The horn turns a model plane servo's rotation into the pull of a pushrod. One is packed with each servo, 100,000 a year, and the user fits it by hand.

Heights in mm from the end of the servo's shaft, z up:

- Shaft: 40-tooth straight-sided spline, Ø4.8 over the tips, Ø4.4 at the roots, from −2.7 to 0, with an M2 thread 4 deep.
- Screw: M2 × 5, pan head Ø3.5 × 1.3. It should hold by at least 2 of thread.
- Servo case: its top lies at −3.8.
- Pushrod: Ø0.9 wire, attached at 22 from the axis at most, with shorter throws to choose from down to about 12. The user may want the rod on either side.

The rod pulls with up to 13 N at 22, which is the servo's stall. The horn should stay on the shaft before its screw is in. It works outdoors, at 0 to 40 °C.

With a choice of sides and throws, I give the horn two arms, each with six 1 mm holes from 12 to 22 mm. The arms are swept 20° into a shallow V.

It is moulded in PA6-GF30. The arms are 1.5 mm thick and taper from the hub to a 1.8 mm tip radius, since the bending moment falls toward the tip. Beside the hub 13 N × 18.5 mm on a section of 12.2 mm³ gives 20 MPa, which is low for this material.

The socket copies the spline 0.02 mm smaller, so the horn holds by friction until the screw is in. It is 3 mm deep, which covers the whole spline and stays 0.8 mm above the case. The hub is 6.9 mm across and leaves about 1 mm of wall round the teeth.

The floor over the shaft is 2.5 mm, so the 5 mm screw gets 2.5 mm of thread. The arms lie in the hub's flat outer face, which gives the mould a plain parting plane.

The model, in FreeCAD:

```python
"""Horn. It lies on its flat face, socket up."""

import math
import FreeCAD as App
import Part
from FreeCAD import Vector

DRAFT = 0.6
HORN_GRIP = 0.02
EDGE_R = 0.2
BREAK = 0.1
SPLINE_TEETH = 40
SPLINE_D = 4.8
SPLINE_ROOT_D = 4.4
HORN_REACH, HORN_HOLES, HORN_HOLE_PITCH, HORN_HOLE_D, HORN_SWEEP = 22, 6, 2, 1, 20
HORN_T, HORN_ROOT_R, HORN_TIP_R, HORN_HUB_D, HORN_H, SOCKET_DEPTH = 1.5, 3.8, 1.8, 6.9, 5.5, 3
EJECTOR_AT, EJECTOR_D, HORN_SCREW_CLEAR_D = 6, 3.4, 2.2
SMALL_EJECTORS, SMALL_EJECTOR_D = [(12.5, -1.5), (15.5, 1.4), (19, -1.2), (21.4, 1.1)], 0.8


def polar(r, angle):
    return Vector(r * math.cos(angle), r * math.sin(angle), 0)


def spline_points(less=0):
    """The corners of the spline's straight-sided teeth, smaller across by less."""
    pitch = 2 * math.pi / SPLINE_TEETH
    return [polar((d - less) / 2, (k + at) * pitch) for k in range(SPLINE_TEETH) for d, at in ((SPLINE_D, -0.1), (SPLINE_D, 0.1), (SPLINE_ROOT_D, 0.5))]


def splined(less=0):
    points = spline_points(less)
    return Part.Face(Part.makePolygon(points + points[:1]))


def flipped(p):
    return Vector(-p.x, p.y, p.z)


arms = [App.Rotation(Vector(0, 0, 1), angle) for angle in (HORN_SWEEP, 180 - HORN_SWEEP)]
lean = math.acos((HORN_ROOT_R - HORN_TIP_R) / HORN_REACH)
sweep = math.radians(HORN_SWEEP)

# Outline: the right arm's points, and the same flipped for the left arm
root = polar(HORN_ROOT_R, sweep - lean)
tip = polar(HORN_REACH, sweep)
tip_low = tip + polar(HORN_TIP_R, sweep - lean)
tip_end = polar(HORN_REACH + HORN_TIP_R, sweep)
tip_high = tip + polar(HORN_TIP_R, sweep + lean)
crotch = Vector(0, HORN_ROOT_R / math.sin(sweep + lean), 0)
outline = [
    Part.Arc(flipped(root), Vector(0, -HORN_ROOT_R, 0), root),
    Part.LineSegment(root, tip_low),
    Part.Arc(tip_low, tip_end, tip_high),
    Part.LineSegment(tip_high, crotch),
    Part.LineSegment(crotch, flipped(tip_high)),
    Part.Arc(flipped(tip_high), flipped(tip_end), flipped(tip_low)),
    Part.LineSegment(flipped(tip_low), flipped(root)),
]
plate = Part.Face(Part.Wire([g.toShape() for g in outline])).extrude(Vector(0, 0, HORN_T))

cuts = []
for arm in arms:
    for k in range(HORN_HOLES):
        at = arm.multVec(Vector(HORN_REACH - k * HORN_HOLE_PITCH, 0, 0))
        cuts.append(Part.makeCylinder(HORN_HOLE_D / 2, HORN_T, at))
    at = arm.multVec(Vector(EJECTOR_AT, 0, HORN_T - BREAK))
    cuts.append(Part.makeCylinder(EJECTOR_D / 2, BREAK, at))
    for x, y in SMALL_EJECTORS:
        at = arm.multVec(Vector(x, y, HORN_T - BREAK))
        cuts.append(Part.makeCylinder(SMALL_EJECTOR_D / 2, BREAK, at))
plate = plate.cut(cuts)

hub_h = HORN_H - HORN_T
hub_top_r = HORN_HUB_D / 2 - hub_h * math.tan(math.radians(DRAFT))
hub = Part.makeCone(HORN_HUB_D / 2, hub_top_r, hub_h, Vector(0, 0, HORN_T))
hub = hub.makeFillet(EDGE_R, [e for e in hub.Edges if e.CenterOfMass.z > HORN_H - 0.01])
horn = plate.fuse(hub).removeSplitter()

# Socket for the 40-tooth spline, a push fit
socket = splined(HORN_GRIP).extrude(Vector(0, 0, SOCKET_DEPTH))
socket.translate(Vector(0, 0, HORN_H - SOCKET_DEPTH))
horn = horn.cut(socket)

sink_r = SPLINE_D / 2 + BREAK
sink = Part.makeCone(sink_r, 0, sink_r / math.tan(math.radians(120 / 2)), Vector(0, 0, HORN_H), Vector(0, 0, -1))
horn = horn.cut(sink)
horn = horn.cut(Part.makeCylinder(HORN_SCREW_CLEAR_D / 2, HORN_H))

result = horn.removeSplitter()
Part.show(result)
```
